The deck is the top of a benchtop shaking water bath. The tank hangs from it, and a rack of vessels slides to and fro on its side rims.

x is from the centreline, y rearwards from the cabinet front, z from the side panels' tops, in mm.
- Cabinet: outside x=±140, y=0 to 400. Only the side panels' flanges, x=123 to 140, carry the deck.
- Tank: inside x=±112, y=50 to 378, walls 1 mm, 180 N brim-full.
- Rack: 50 N on two acetal glides, x=118 outwards, y=70 to 277. Their legs run along the deck's outer edges, guiding faces 283.4 apart, straight down to z=−8.8; 0.2 play a side, set with a feeler, for which each glide shifts up to 0.4 in or out on its screws.
- Hood: M4 screws through to the side panels, x=±132, y=311 and 387.
- Cable grommets for 12 mm holes: x=−105 and −87, y=389.

Spills must run off outside the cabinet. Hot water, steam and 70% ethanol reach it. Make 300 a year.

Wet all day and rubbed by the glides, the deck is 1 mm stainless steel 304, laser-cut, folded and polished.

It is 283 mm wide, which gives the glides their 0.2 mm a side. Folding may miss that width by a few tenths, which the setting of the glides takes up. All four edges fold down 8 mm. The bend takes 2 mm of that, so 6 mm of flat edge guide the glides' legs. The same edges hang 0.5 mm outside the cabinet and cover its side panels by 7 mm, so spills drip off outside.

The opening, 224 × 328 mm, is flush with the tank's inside and leaves no ledge to hold dirt. The side rims are 29.5 mm wide, and no hole lies where the glides run.

Each side carries 90 N of full tank, 10.5 mm inside the flange that supports it. The bending stress is 90 × 10.5 / (328 × 1² / 6) = 17 MPa, so 1 mm is enough.

The hood's screws pass through four 4.5 mm holes and clamp the deck to the side panels as well.

The model, in build123d:

```python
"""Deck. Here z = 0 is its top face, 1 mm above the side panels' tops."""

from build123d import *

T = 1
PLATE = 3
CLEAR = 4.5
WIDTH = 280
DEPTH = 400
HALF = WIDTH / 2
LIP, LIP_X = 8, HALF + 1.5  # the deck's edges, folded down over the cabinet
TANK_W = 224
TANK_L = 328
TANK_Y = 214
GROMMETS = [(-105, 389), (-87, 389)]
HOOD_Y = 302
HOOD_SCREW_X = 132
HOOD_SCREW_YS = (9, 85)
UP = (0, 0, 1)


def fold(plane, points, t, start, end, radius=None):
    """Adds a bent strip: one face follows the points, the metal lies to their left, the bends are one thickness inside."""
    r, near = radius or t, [Vector(point) for point in points]
    lefts = [Vector(UP).cross(b - a).normalized() for a, b in zip(near, near[1:])]
    corners = list(zip(near, lefts[:1] + lefts, lefts + lefts[-1:]))
    far = [point + (before + after) * t / (1 + before.dot(after)) for point, before, after in corners]
    with BuildSketch(plane.offset(start)) as strip:
        Polygon(*near, *far[::-1], align=None)
        for (point, before, after), opposite in zip(corners[1:-1], far[1:]):
            outside, inside = (point, opposite) if before.cross(after).Z > 0 else (opposite, point)
            fillet(strip.vertices().sort_by_distance(inside)[0], r)
            fillet(strip.vertices().sort_by_distance(outside)[0], r + t)
    extrude(strip.sketch, amount=end - start)


def bore(plane, points, d, depth=PLATE):
    """Cuts round holes to that depth on both sides of the plane."""
    with Locations(plane), Locations(*points):
        Cylinder(d / 2, 2 * depth, mode=Mode.SUBTRACT)


HOOD_SCREWS = [(x, y) for x in (HOOD_SCREW_X, -HOOD_SCREW_X) for y in HOOD_SCREW_YS]

front, rear = HALF - LIP_X, DEPTH + LIP_X - HALF
with BuildPart() as deck:
    fold(Plane.XZ, [(LIP_X, -LIP), (LIP_X, 0), (-LIP_X, 0), (-LIP_X, -LIP)], T, 2 * T - rear, -front - 2 * T)
    fold(Plane.YZ, [(rear, -LIP), (rear, 0), (front, 0), (front, -LIP)], T, 2 * T - LIP_X, LIP_X - 2 * T)
    with BuildSketch(), Locations((0, TANK_Y)):
        RectangleRounded(TANK_W, TANK_L, 2)
    extrude(amount=-T, mode=Mode.SUBTRACT)
    bore(Plane.XY, [(x, HOOD_Y + y) for x, y in HOOD_SCREWS], CLEAR)
    bore(Plane.XY, GROMMETS, 12)

result = deck.part
```
